- Upright shaft of the dead stop for a grinding machine's infeed. A quarter turn swings a stop pin out into the path of a pin on the feed dial.
- Datum: the top face of the feed housing. Guides: a 16 mm bore through the 12 mm top wall, and another in a boss 159 to 189 mm below the datum.
- Stop pin: 8 mm in diameter, crossing the shaft 194 mm below the datum.
- Operator's pin: 8 mm in diameter, parallel to the first, above the housing. At rest it lies against a small post that stands 10 mm high.
- Load: 150 N on the wheel's handle at 108 mm gives 150 x 108 / 73 = 222 N on the stop pin, nearly straight down.
- It must stay where it is left, and let no coolant into the housing.
- 120 a year.

The dial pushes the stop pin downward, so the shaft needs a firm seat at the top. A 26 mm head rests on the housing round the 16 mm bore and takes the 222 N. Below it the shaft is 15.96 mm in diameter and runs through both guides.

The lower cross hole is 194 mm down, with 9 mm of shaft beyond its axis. The stop pin passes 1 mm below the boss, so it also keeps the shaft from being pulled out upward.

The upper cross hole is 7 mm above the housing. There the operator's pin clears the top face by 3 mm and still meets the 10 mm post.

A groove 3.4 mm wide and 2.1 mm deep lies in the middle of the top wall. Its 2.5 mm O-ring is squeezed by 0.4 mm, which holds the shaft by friction and keeps coolant out.

The part is turned from free-cutting bar and chromed, since its head is handled and splashed.

The part in OpenSCAD (millimetres):

```openscad
// Stop shaft.

$fn = 96;

eps = 0.01;

PLAY = 0.04;
FEED_X = 290;
FEED_Z = 610;
APRON_Z = 620;
APRON_H = 328;
APRON_WALL = 12;
SEAL_W = 3.4;
SEAL_DEPTH = 2.1;
STOP_AT = [FEED_X + 70, FEED_Z - 20];
APRON_TOP = APRON_Z + APRON_H / 2;

shaft_d = 16;
head_d = 26;
head_h = 20;
pin_d = 8;
pin_z = STOP_AT[1] - APRON_TOP;
shaft_end = pin_z - 9;

// Points of a quarter arc about c, from angle a on.
function arc(c, r, a) =
    let (n = $fn / 4)
    [for (i = [0 : n]) c + r * [cos(a + 90 * i / n), sin(a + 90 * i / n)]];

module body() {
    r = (shaft_d - PLAY) / 2;
    end_r = 1;
    head_r = 6;
    rotate_extrude()
        polygon(concat(
            [[0, shaft_end]],
            arc([r - end_r, shaft_end + end_r], end_r, -90),
            [[r, 0], [head_d / 2, 0]],
            arc([head_d / 2 - head_r, head_h - head_r], head_r, 0),
            [[0, head_h]]
        ));
}

module seal_groove(d, z) {
    rotate_extrude()
        translate([d / 2 - SEAL_DEPTH, z - SEAL_W / 2])
            square([SEAL_DEPTH + eps, SEAL_W]);
}

// A cross hole along x.
module bore(d, l, z) {
    translate([0, 0, z])
        rotate([0, 90, 0])
            cylinder(d = d, h = l + 2 * eps, center = true);
}

difference() {
    body();
    seal_groove(shaft_d, -APRON_WALL / 2);
    for (z = [7, pin_z])
        bore(pin_d, head_d, z);
}
```
